This part locates a drone's 3 kg battery, 145 x 110 x 90 mm, which crews lower in from above, often without seeing its lower edge. Datum: the centre of the deck plate it stands on, x along the battery.

- The battery comes down through a well of 154 x 126 mm in an upper plate, whose underside is 45 mm above the deck. It rests on a 5 mm foam pad.
- Two 20 mm straps go round it at x = ±42.
- Screws pass down through the part and the deck into units below: M4 at (±60, ±42); M3 at (±25, ±29), (−16, 49) and (42, 49).
- The deck has a window of 132 x 42 mm at its centre, and one of 100 x 26 mm centred at (0, −52).

A hard landing presses the battery down with about 500 N. The part goes in before the upper plate. 120 a year.

The deck carries nearly all the weight, so the tray mainly has to locate the pack and guide it in. Only over the deck's second window does the floor carry load itself: a strip 100 mm long juts out 16 mm under the pack and takes about 76 N of the 500 N. That bends it to about 16 MPa, where 5052-H32 yields at about 160. It is 1.5 mm sheet, laser-cut and folded; 5052-H32 takes the 2 mm inside radius without cracking.

Four flanges 20 mm high leave 147 x 113 mm inside, so the pack has 1 to 1.5 mm of play a side. With the foam under it, it sits about 13 mm deep between them.

A pack that comes down against the well's edge would land on top of a plain flange. Each flange therefore ends in a lip, flared 35° outward, that reaches about 2 mm beyond the well's edge and stays under the upper plate. On the long sides the lips are 56 mm wide, to fit between the strap slots.

The slots are 22 mm wide and run from the floor 10 mm up the flange. A window over the deck's central one saves 22 g.

CAD program (CadQuery, mm):

```python
"""Battery tray."""

import math

import cadquery as cq

CLEAR = {3: 3.4, 4: 4.5}
CORNERS = [(-1, -1), (1, -1), (1, 1), (-1, 1)]
WINDOW_L, WINDOW_W = 132, 42
WINDOW_R = 8
TRAY_L, TRAY_W, TRAY_T, TRAY_R, TRAY_H = 150, 116, 1.5, 2, 20
TRAY_SIDE, TRAY_END = 130, 56
FLARE_W, FLARE_UP, FLARE_ANGLE, FLARE_SIDE, FLARE_END = 56, 1, 35, 12, 7  # the flares reach out past the edges of the well
STRAP_X = 42
STRAP_W = 20
STRAP_SLOT_W, STRAP_SLOT_H, STRAP_SLOT_IN = STRAP_W + 2, 10, 6
PDB_SCREWS = [(x, y) for x in (-25, 25) for y in (-29, 29)]
SWITCH_AT = (13, 49)
SWITCH_SCREWS = (-29, 29)
RAIL_Y = 42
RAIL_POST_X = 60
RAIL_POSTS = [(a * RAIL_POST_X, b * RAIL_Y) for a, b in CORNERS]
TRAY_SCREWS = PDB_SCREWS + [(SWITCH_AT[0] + x, SWITCH_AT[1]) for x in SWITCH_SCREWS]


def turned(body, angle):
    return body.rotate((0, 0, 0), (0, 0, 1), angle)


def channel(width, length):
    """A channel along y, open at the top and both ends."""
    return (
        cq.Workplane("XY")
        .box(width, length, TRAY_H, centered=(True, True, False))
        .edges("|Y and <Z")
        .fillet(TRAY_R + TRAY_T)
        .faces(">Z or |Y")
        .shell(-TRAY_T)
    )


def flare(width, length):
    """The lip of the flange on +x, bent outward."""
    s, c = math.sin(math.radians(FLARE_ANGLE)), math.cos(math.radians(FLARE_ANGLE))
    inner, outer = TRAY_R, TRAY_R + TRAY_T
    return (
        cq.Workplane("XZ")
        .moveTo(width / 2, TRAY_H)
        .line(0, FLARE_UP)
        .tangentArcPoint((inner * (1 - c), inner * s))
        .line(length * s, length * c)
        .line(-TRAY_T * c, TRAY_T * s)
        .line(-length * s, -length * c)
        .tangentArcPoint((-outer * (1 - c), -outer * s))
        .line(0, -FLARE_UP)
        .close()
        .extrude(FLARE_W / 2, both=True)
    )


part = turned(channel(TRAY_W, TRAY_SIDE), 90).union(channel(TRAY_L, TRAY_END))
for turn, lip in ((0, flare(TRAY_L, FLARE_END)), (90, flare(TRAY_W, FLARE_SIDE))):
    part = part.union(turned(lip, turn)).union(turned(lip, turn + 180))

strap_slots = (
    cq.Workplane("XY", origin=(0, 0, -1))
    .rarray(2 * STRAP_X, TRAY_W, 2, 2)
    .rect(STRAP_SLOT_W, 2 * STRAP_SLOT_IN)
    .extrude(STRAP_SLOT_H + 1)
)
window = (
    cq.Workplane("XY")
    .box(WINDOW_L, WINDOW_W, TRAY_T, centered=(True, True, False))
    .edges("|Z")
    .fillet(WINDOW_R)
)
part = part.cut(strap_slots).cut(window)

for d, places in ((3, TRAY_SCREWS), (4, RAIL_POSTS)):
    part = part.cut(cq.Workplane("XY").pushPoints(places).circle(CLEAR[d] / 2).extrude(TRAY_T))

result = part
```
